A 120 kg robot stands on its own feet on a display stand, and two posts behind it keep it from toppling when it is switched off. Your piece ties the posts together and holds the arm that reaches to the robot's pelvis.

Heights are from the floor, x from the middle. The posts are 40 x 40, centred at x = ±152, and end at 1,210. Their front faces have M6 threads at heights 1,170 and 1,198, at the bottom of a groove 4 deep. The arm ends in a flat foot 38 wide, from 1,151 to 1,193, with M6 threads at x = ±13, heights 1,161 and 1,183. The arm's foot ends 14 mm in front of the posts.

Someone may push the robot with 250 N from front or behind, and that arrives at the middle. Ten a year, indoors, in view of the public.

The gap between arm and posts is 14 mm, and a plain flat bar fills it: 344 long, 58 high, 14 thick. It ends flush with the posts' outer sides and tops.

The push bends it like a beam on two supports: 250 × 304 / 4 = 19 N m. Through a pair of screw holes the section is (58 − 13.2) × 14² / 6 = 1,463 mm³, so the stress is 13 MPa. 6061 is ample.

All eight screw holes are plain 6.6 clearance holes. The posts' screws go in from the front. The arm's go in from behind, where the space between the posts is open to a key. Four further holes of 11 lie at x = ±97.

It is milled to size and drilled from one side, with corners rounded 4, then painted.

CAD program (FreeCAD, mm):

```python
"""Stand beam."""

import FreeCAD as App
import Part
from FreeCAD import Vector

Y = Vector(0, 1, 0)

POST_X = 152
POST_TOP = 1210
BEAM_T = 14
BEAM_SCREWS = [(x, z) for x in (-POST_X, POST_X) for z in (1170, 1198)]
ARM_SCREWS = [(x, z) for x in (-13, 13) for z in (1161, 1183)]
M6_CLEAR = 6.6


def drill(places, d):
    """Cutters for holes of diameter d through the beam at each (x, z)."""
    return [Part.makeCylinder(d / 2, BEAM_T + 2, Vector(x, -1, z), Y) for x, z in places]


beam = Part.makeBox(2 * (POST_X + 20), BEAM_T, POST_TOP - 1152, Vector(-POST_X - 20, 0, 1152))
corners = [e for e in beam.Edges if abs(e.BoundBox.YLength - BEAM_T) < 0.01]
beam = beam.makeFillet(4, corners)

holes = drill(BEAM_SCREWS + ARM_SCREWS, M6_CLEAR)
holes += drill([(x, z) for x in (-97, 97) for z in (1170, 1198)], 11)

result = beam.cut(holes)
Part.show(result)
```
